- Keeps fingers out of the wedge between a driven wheel and the frame rail above it, on a cleaning robot. It also carries a sensor that checks for track ahead.
- Datum in section: the wheel's axle, outward and up. Along the axle: the end plate's inner face, inward.
- Tyre: 100 mm across, from 3 to 53 mm. Open gap to it: 5 mm at most.
- Rail: underside 43.5 mm up, outer face 63.2 mm out. An 8 mm slot for M6 nuts runs along its underside, 48.2 mm out. The tyre blocks tools from below as far as 53 mm.
- A cover's skirt hangs 63.5 mm out. Its lower edge is 49 mm up as far as 100 mm along the axle, and 33 mm up beyond.
- Sensor: 12 x 12 x 44 mm, 20 g, two M3 threads 32 mm apart beside a 5 mm lens. It must see the track, 50 mm below the axle, about 90 mm outward.
- Dust, sun, hands. 600 a year of this hand.

A thin shelf close to the tread closes the wedge, and the same shelf can aim the sensor. It points at the axle, 25 degrees above level, so its edge stands square to the tread, 4 mm away. A sensor screwed flat on it looks down and outward: from about 76 mm above the track it lands 56 + 76 x tan 25° = 91 mm out.

From the shelf the sheet turns up, flush with the rail's outer face and below the skirt's raised edge, then in under the rail as a 26 mm flange. The shelf runs from 2 to 56 mm, past both sides of the tyre. The flange goes on to 98 mm, because its two screws, at 68 and 88 mm, must lie clear of the tyre to be reached.

It is 1.5 mm 5052, laser cut with two folds, and black powder coated. The sensor's screw holes and a 6 mm window for the lens are cut in the flat.

CAD program (build123d, mm):

```python
"""Right nip guard.

x runs outward from the robot's middle, y up from its deck: the wheel's axle is at x = 135, y = -105.
z runs outward from the end plate's inner face, so the brief's distances inward are negative here.
"""

from math import cos, radians, sin, tan
from build123d import *

WIDTH = 400
SHEET = 1.5
COVER_PLAY = 0.3  # a side, over rails and trays: powder and bends need it
CLEAR = {3: 3.4, 4: 4.5, 5: 5.5, 6: 6.6, 8: 8.5}
MODULE_Z = -155
RAIL_W = 30
RAIL_H = 60
RAIL_OUT = WIDTH / 2 - SHEET - COVER_PLAY
RAIL_X = RAIL_OUT - RAIL_W / 2
RAIL_Z = -SHEET - RAIL_H / 2
RAIL_UNDER = RAIL_Z - RAIL_H / 2
AXLE_X = 135
WHEEL_D = 100
AXLE_Z = MODULE_Z + WHEEL_D / 2
GUARD_GAP, GUARD_ANGLE, GUARD_FLANGE, GUARD_U, GUARD_SCREW_U = 4, 25, 26, (-98, -56, -2), (-68, -88)  # the shelf points at the axle
EYE_R = 61.5
EYE_SCREW_U = (-14, -46)
LENS_U = -24
LENS_D = 5


def outline(points):
    """A flat face through corners (x, y) or (x, y, radius)."""
    corners, edges = [], []
    for before, here, after in zip(points[-1:] + points[:-1], points, points[1:] + points[:1]):
        p, r = Vector(*here[:2]), here[2] if len(here) > 2 else 0
        a, b = ((Vector(*q[:2]) - p).normalized() for q in (before, after))
        half = radians(a.get_angle(b)) / 2
        corners.append((p + a * (r / tan(half)), p + (a + b).normalized() * (r / sin(half) - r), p + b * (r / tan(half))) if r else (p,))
    for here, after in zip(corners, corners[1:] + corners[:1]):
        if len(here) > 1:
            edges.append(Edge.make_three_point_arc(*here))
        if (after[0] - here[-1]).length > 1e-6:
            edges.append(Edge.make_line(here[-1], after[0]))
    return Face(Wire(edges))


def folded(line, t):
    """Section of a bent sheet that lies to the left of the line; every inside radius is t."""
    points = [Vector(*p) for p in line]
    ways = [(b - a).normalized() for a, b in zip(points, points[1:])]
    near, far = [], []
    for p, a, b in zip(points, ways[:1] + ways, ways + ways[-1:]):
        q = p + Vector(-a.Y - b.Y, a.X + b.X) * (t / (1 + a.dot(b)))
        turn = a.cross(b).Z
        radii = (0, 0) if abs(turn) < 1e-9 else (2 * t, t) if turn > 0 else (t, 2 * t)
        near.append((p.X, p.Y, radii[0]))
        far.append((q.X, q.Y, radii[1]))
    return outline(near + far[::-1])


def along(face, y0, y1, mode=Mode.ADD):
    """Extrudes a section drawn in (x, z) from y0 to y1."""
    extrude(Plane.XZ.offset(-y0) * face, y1 - y0, dir=(0, 1, 0), mode=mode)


def upward(face, z0, z1, mode=Mode.ADD):
    """Extrudes a section drawn in (x, y) from z0 to z1."""
    extrude(Plane.XY.offset(z0) * face, z1 - z0, dir=(0, 0, 1), mode=mode)


def disc(d, x=0, y=0):
    return Pos(x, y) * Face(Wire.make_circle(d / 2))


def polar(r, angle, about=(0, 0)):
    return about[0] + r * cos(radians(angle)), about[1] + r * sin(radians(angle))


def both(*xs):
    return [side * x for side in (1, -1) for x in xs]


CUT = Mode.SUBTRACT
SHELVES = [Pos(s * AXLE_X, AXLE_Z) * Rot(0, 0, s * GUARD_ANGLE) * Pos(s * EYE_R, 0) for s in both(1)]  # under each track sensor
side = 1

(far, middle, near), axle = GUARD_U, (AXLE_X, AXLE_Z)
knee = polar((RAIL_OUT - AXLE_X) / cos(radians(GUARD_ANGLE)), GUARD_ANGLE, axle)
flange = [(RAIL_OUT, RAIL_UNDER), (RAIL_OUT - GUARD_FLANGE, RAIL_UNDER)]
with BuildPart() as guard:
    upward(folded([polar(WHEEL_D / 2 + GUARD_GAP, GUARD_ANGLE, axle), knee] + flange, SHEET), middle, near)
    upward(folded([(RAIL_OUT, knee[1] + 2 * SHEET)] + flange, SHEET), far, middle)
    for u in GUARD_SCREW_U:
        along(disc(CLEAR[6], RAIL_X, u), RAIL_UNDER - SHEET, RAIL_UNDER, CUT)
    for d, u in [(CLEAR[3], u) for u in EYE_SCREW_U] + [(LENS_D + 1, LENS_U)]:
        with Locations(SHELVES[0] * Pos(0, 0, u)):
            Cylinder(d / 2, 4 * SHEET, rotation=(90, 0, 0), mode=CUT)
    if side < 0:
        mirror(about=Plane.YZ, mode=Mode.REPLACE)

result = guard.part
```
